This is the front wall of a carriage that rides on a beam and carries a stick magazine ahead of it. Heights are from the carriage's underside, widths from its middle.

Behind the wall, two level plates butt against it, each 260 mm wide: one from 0 to 12 mm, the other from 379 to 389. On its front stand two 50 mm wide tubes, centred at -70 and +85, which start at 0 and run up past the top. A plate for a buffer, 60 high, is fixed to each side edge, centred at 362. A valve block, 30 wide and 140 high, goes on the front beside the left tube, centred at 272, with two M4 x 16 screws 124 apart through its 10 mm base. The magazine's 67 kg hangs about 640 mm in front of the wall. Two per machine, 24 a year.

The magazine's weight makes about 420 N m, which the two tubes bring into this wall. I make the wall as high as the carriage, 389 mm, so that the tubes can be welded along all of it. The moment then becomes a couple of roughly 1.1 kN at top and bottom, right where the two level plates stand behind. The wall itself bends little, and 8 mm S235 is enough.

It is 260 mm wide to match those plates, and its side edges give the buffer plates something to sit on.

The left tube ends at -95 and the wall at -130, which leaves a 35 mm strip for the 30 mm valve block. Its two M4 holes lie at -113, so the block clears the tube by 3 mm. They are tapped straight into the plate, since 8 mm is two diameters of thread and the screws use 6. The outline is laser-cut.

The part in CadQuery (millimetres):

```python
"""Carriage front."""

import cadquery as cq

PLATE = 10
THIN_PLATE = 8
THICK_PLATE = 12
POST_H = 80
CHORD_H = 160
CORNER = 4  # corners of laser-cut plates
HG25_HEIGHT = 40
SEAT_H = 12
BEAM_Z = 2195
CHORD_GAP = 70
BEAM_TOP = BEAM_Z + POST_H + CHORD_GAP + CHORD_H
CARRIAGE_W = 260
CARRIAGE_GAP = 5
VALVE_SCREWS = 124
VALVE_AT = (-113, 2450)
CARRIAGE_Z = BEAM_Z - CARRIAGE_GAP - THICK_PLATE
TOP_BLOCK_Z = BEAM_TOP + SEAT_H + HG25_HEIGHT

height = TOP_BLOCK_Z + PLATE - CARRIAGE_Z
valve_y = VALVE_AT[1] - CARRIAGE_Z

plate = (
    cq.Workplane("XY")
    .box(CARRIAGE_W, height, THIN_PLATE, centered=(True, False, False))
    .edges("|Z")
    .fillet(CORNER)
)
valve_holes = (
    cq.Workplane("XY")
    .pushPoints([(VALVE_AT[0], valve_y + s * VALVE_SCREWS / 2) for s in (-1, 1)])
    .circle(4 / 2)
    .extrude(THIN_PLATE)
)

result = plate.cut(valve_holes)
```
